Inside an electrical cabinet, a 3 mm mounting plate with about 45 kg in all hangs on four of these, which stand on the cabinet's 2 mm back wall. The plate has 9 mm holes, and its M8 screws reach 13 past it; behind it, nuts and screw ends stand out by up to 4. The cabinet stands in coolant mist, so the wall may not be pierced, and 240 are needed a year.

With the wall left whole, the stud has to be welded to it from inside, so I choose S235 bar, turned to 20 in diameter. The broad foot spreads the load over thin sheet: each stud takes about 110 N, 20 out from the wall, or 2.2 N m.

The length is 20, which the blind thread needs. It also keeps the nuts and screw ends behind the plate 16 clear of the wall.

An M8 thread 15 deep takes the 13 of screw. The hole is drilled 17.5 at full diameter and stays blind: the drill's point, which is not drawn, runs 2 deeper, so 0.5 of steel closes it at the middle. The wall behind it is whole, so no path leads through. The face round the thread is 20 across, a firm seat for the plate round its 9 mm hole. One chucking turns, drills and taps the piece.

The part in CadQuery (millimetres):

```python
"""Plate stud."""

import cadquery as cq

PITCH = 1.25
THREAD_D, THREAD_DEPTH = 8, 15
DRILL_DEPTH = 17.5

result = (
    cq.Workplane("XY")
    .circle(10)
    .extrude(20)
    .faces(">Z")
    .workplane()
    .cboreHole(THREAD_D - PITCH, THREAD_D, THREAD_DEPTH, DRILL_DEPTH)
)
```
